The knuckle fixes one finger of a robotic hand to the palm. Datum: the finger's hinge axis, y backward, z up.

- The hinge pin, 2.5 mm, stays fixed here; the finger's fork turns on it, with 8.4 mm clear between its bushes.
- A second fixed 2.5 mm pin at y −4.4, z −2.8 holds a bar with a hub 4 mm wide.
- A return spring, 3.5 mm thick, hooks round the bare middle of the hinge pin. A 0.6 mm sensor lead runs down through the part, just in front of the push rod.
- A push rod, 3.4 mm thick, rises through the part about 4.6 mm behind the hinge. Its 3 mm cross spacers start at y 4.6, z −3.9.
- Palm seat: 15.8 mm wide, floor at z −14.5, rear wall at y 7. An M3 thread enters the floor at y −3.9, leaning 35° forward.
- A sensor's tail lies at x −6.4, with an M1.6 screw at z −12.3.
- At the drive's peak the rod's 250 N returns upward through the part, up to 6 mm behind the hinge; the bar adds 160 N. The rated loads are half of these.
- The finger must come off without disturbing its neighbours. 20 a year.

Two pins 5.2 mm apart leave little metal: about 1 mm round the bar's pin. So the part is milled from C45 steel and blackened.

Above the foot it is 8.3 mm wide, 0.1 mm less than the fork's gap. A 4.2 mm slot for the bar splits it into two cheeks of 2.05 mm. Both pins are pressed into 2.48 mm holes. If hinge and bar loads add, a cheek carries 410 / 2 = 205 N on 2.5 × 1.85 mm, less its chamfer, or 44 MPa.

The foot is 15.7 mm wide in its 15.8 mm seat. A second slot, open to the back, lets the rod through, and a hollow clears its spacers. The sides are cut back to ±6.4 mm for the sensor's tail.

The slanting M3 screw is reached from the front and pulls the foot both down and back against the wall. If the rod's load alone tips the foot over its front edge, the screw sees 250 × 14 / 4.1 / cos 35° = 1040 N, about 207 MPa in the thread.

The part in FreeCAD (millimetres):

```python
"""Knuckle."""

import FreeCAD as App
import Part
from FreeCAD import Vector
import math

SEAT_W = 15.8
FINGER_W = 15
PIN_SEAT = 2.48
ROOT_X = 6.3
SLOT_W = 4.2
POT_X, POT_TAIL, POT_TAIL_W, POT_TAP = ROOT_X + 0.1, 12.3, 4, 3.3  # the case is screwed down by its tail
KNUCKLE_X, FOOT_TOP, FOOT_Z, FOOT_FRONT, FOOT_BACK, FOOT_NOTCH = 4.15, -10.3, -14.5, -8, 7, 0.3
FOOT_SCREW = -3.9
FOOT_SLANT = 35
FOOT_GRIP = 3.1
FOOT_SPOT = 1.2
KNUCKLE_HUB = 3.2
LOBE_R = 2.3
STEM_Y = -1.7
STEM_R = 1.35
SPACER_WAY = 1.85
ROD_PIN = (6, -38)
KNUCKLE_PIN = (5.2, 212)
FINGER_POSE = -2
COARSE = {1.6: 0.35, 2: 0.4, 2.5: 0.45, 3: 0.5, 4: 0.7, 6: 1}
CLEAR = {1.6: 1.8, 2: 2.4, 2.5: 2.9, 3: 3.4, 4: 4.5}
X = Vector(1, 0, 0)
Z = Vector(0, 0, 1)


def polar(radius, angle):
    a = math.radians(angle)
    return Vector(0, radius * math.cos(a), radius * math.sin(a))


FOOT_AXIS = App.Placement(Vector(0, FOOT_SCREW, FOOT_Z), App.Rotation(X, FOOT_SLANT))


def outline(corners):
    """Edges of an open path through (y, z) or (y, z, radius)."""
    points = [Vector(0, c[0], c[1]) for c in corners]
    edges, start = [], points[0]
    for i in range(1, len(points) - 1):
        p = points[i]
        if len(corners[i]) == 2:
            edges.append(Part.makeLine(start, p))
            start = p
            continue
        r = corners[i][2]
        a = (points[i - 1] - p).normalize()
        b = (points[i + 1] - p).normalize()
        angle = a.getAngle(b) / 2
        reach = r / math.tan(angle)
        middle = p + (a + b).normalize() * (r / math.sin(angle) - r)
        edges.append(Part.makeLine(start, p + a * reach))
        start = p + b * reach
        edges.append(Part.Arc(p + a * reach, middle, start).toShape())
    edges.append(Part.makeLine(start, points[-1]))
    return edges


def block(x, y, z):
    return Part.makeBox(x[1] - x[0], y[1] - y[0], z[1] - z[0], Vector(x[0], y[0], z[0]))


def hole(point, along, d, depth):
    """A hole from a point along a direction."""
    return Part.makeCylinder(d / 2, depth + 0.2, point - along * 0.2, along)


def tapped(point, along, d, depth):
    pitch = COARSE[d]
    r, drilled = (d - pitch) / 2, depth + 2 * pitch
    return [
        hole(point, along, 2 * r, drilled),
        Part.makeCone(r, 0, 0.6 * r, point + along * drilled, along),
        hole(point, along, d, depth),
    ]


def cross_hole(y, z, d, half, mouth):
    r = d / 2
    return [
        Part.makeCylinder(r, 2 * half + 0.4, Vector(-half - 0.2, y, z), X),
        Part.makeCone(r + mouth, r, mouth, Vector(-half, y, z), X),
        Part.makeCone(r, r + mouth, mouth, Vector(half - mouth, y, z), X),
    ]


head = FOOT_AXIS.multVec(Z * FOOT_GRIP)

lobe, scoop = polar(*KNUCKLE_PIN), polar(ROD_PIN[0], ROD_PIN[1] + FINGER_POSE)
half, neck = SEAT_W / 2 - 0.05, scoop.y - SPACER_WAY
chin, slope = lobe.z - LOBE_R, math.tan(math.radians(FOOT_SLANT))
toe = [(head.y + (FOOT_TOP - head.z) / slope, FOOT_TOP), (FOOT_FRONT, head.z + (FOOT_FRONT - head.y) * slope)]

brow = KNUCKLE_PIN[1] - math.degrees(math.acos((KNUCKLE_HUB - LOBE_R) / KNUCKLE_PIN[0]))
hub_brow, lobe_brow = polar(KNUCKLE_HUB, brow), lobe + polar(LOBE_R, brow)

# the back of the neck aims at the hub's rearmost point and meets the hub just below it
rear = Vector(0, KNUCKLE_HUB, 0)
down = (Vector(0, neck, scoop.z - SPACER_WAY) - rear).normalize()
nape = rear - down * (2 * rear.dot(down))

edges = outline([(lobe.y, chin), (STEM_Y, chin, STEM_R), (STEM_Y, FOOT_TOP, STEM_R),
                 *toe, (FOOT_FRONT, FOOT_Z), (FOOT_BACK, FOOT_Z),
                 (FOOT_BACK, scoop.z - SPACER_WAY, 1), (neck, scoop.z - SPACER_WAY, SPACER_WAY),
                 (nape.y, nape.z)])
edges += [
    Part.Arc(nape, polar(KNUCKLE_HUB, brow / 2), hub_brow).toShape(),
    Part.makeLine(hub_brow, lobe_brow),
    Part.Arc(lobe_brow, lobe + polar(LOBE_R, (brow + 270) / 2), Vector(0, lobe.y, chin)).toShape(),
]
profile = Part.Face(Part.Wire(edges))
profile.translate(X * -half)
knuckle = profile.extrude(X * (2 * half))

for ends in ((-KNUCKLE_X - FINGER_W, -KNUCKLE_X), (KNUCKLE_X, KNUCKLE_X + FINGER_W)):
    knuckle = knuckle.cut(block(ends, (-10, 10), (FOOT_TOP, 5)))
knuckle = knuckle.cut(block((-SLOT_W / 2, SLOT_W / 2), (-10, 10), (FOOT_TOP, 5)))

r = SLOT_W / 2
left, right = Vector(-r, FOOT_NOTCH + r, FOOT_Z), Vector(r, FOOT_NOTCH + r, FOOT_Z)
notch = Part.Wire([
    Part.Arc(left, Vector(0, FOOT_NOTCH, FOOT_Z), right).toShape(),
    Part.makeLine(right, Vector(r, 10, FOOT_Z)),
    Part.makeLine(Vector(r, 10, FOOT_Z), Vector(-r, 10, FOOT_Z)),
    Part.makeLine(Vector(-r, 10, FOOT_Z), left),
])
knuckle = knuckle.cut(Part.Face(notch).extrude(Z * (FOOT_TOP - FOOT_Z)))

for ends in ((-10, -POT_X), (POT_X, 10)):
    knuckle = knuckle.cut(block(ends, (-POT_TAIL_W / 2 - 0.05, 10), (FOOT_Z, FOOT_TOP)))
knuckle = knuckle.removeSplitter()

tools = []
for point in (Vector(0, 0, 0), lobe):
    tools += cross_hole(point.y, point.z, PIN_SEAT, KNUCKLE_X, 0.2)
tools += tapped(Vector(-POT_X, 0, -POT_TAIL), X, 1.6, POT_TAP)
tools.append(hole(head, FOOT_AXIS.Rotation.multVec(Z * -1), CLEAR[3], FOOT_GRIP + 2 * FOOT_SPOT))
for tool in tools:
    knuckle = knuckle.cut(tool)

result = knuckle.removeSplitter()
Part.show(result)
```
